- Joins two neighbouring battery cells in series in a robotic mower's pack, by spot welds.
- Measured from the midpoint between the two cells: their axes lie 9.9 mm to either side. One end is a flat steel can bottom. The other is a steel button, 6.6 mm across, that stands 1.2 mm above the can's rim, which has the opposite pole. The can bottom and the button's top lie level.
- The holder leaves a channel 9 mm wide along the row. The next link's middle lies 39.6 mm away and must not be touched.
- A wire 1.1 mm thick, by which the battery board balances the cells, is joined to the middle of the link's outer face.
- Current: 2.5 A mean, 12 A at short peaks.
- The pack's case is closed and dry.
- Five in each mower: 500,000 a year, so cost per piece matters.

Pure nickel strip welds well and conducts better, but costs more than this current needs. Nickel-plated mild steel does the job. It is blanked from strip that comes plated; the cut edges stay bare, which a dry, closed case allows.

The link is 8 x 0.3 mm in section. Over the 19.8 mm between the welds that is about 1.1 milliohm, so it loses 7 mW at 2.5 A and 0.16 W at 12 A. It hardly warms.

At 27 mm long it reaches 3.6 mm past each cell's axis and covers the whole button, which gives the weld electrodes room. The next link stays 12.6 mm away. The link is flat, so on the button side it passes 1.2 mm above the can's rim and makes no short circuit. The width leaves half a millimetre a side in the channel. Corners of 1.5 mm radius leave no sharp point near the cells' sleeves.

The part in FreeCAD (millimetres):

```python
"""Cell link."""

import FreeCAD as App
import Part
from FreeCAD import Vector

STRIP_W = 8
STRIP_T = 0.3
LINK_L = 27

flat = Part.makeBox(LINK_L, STRIP_W, STRIP_T, Vector(-LINK_L / 2, -STRIP_W / 2, 0))
corners = [e for e in flat.Edges if e.BoundBox.ZLength > STRIP_T / 2]
flat = flat.makeFillet(1.5, corners)

result = flat
Part.show(result)
```
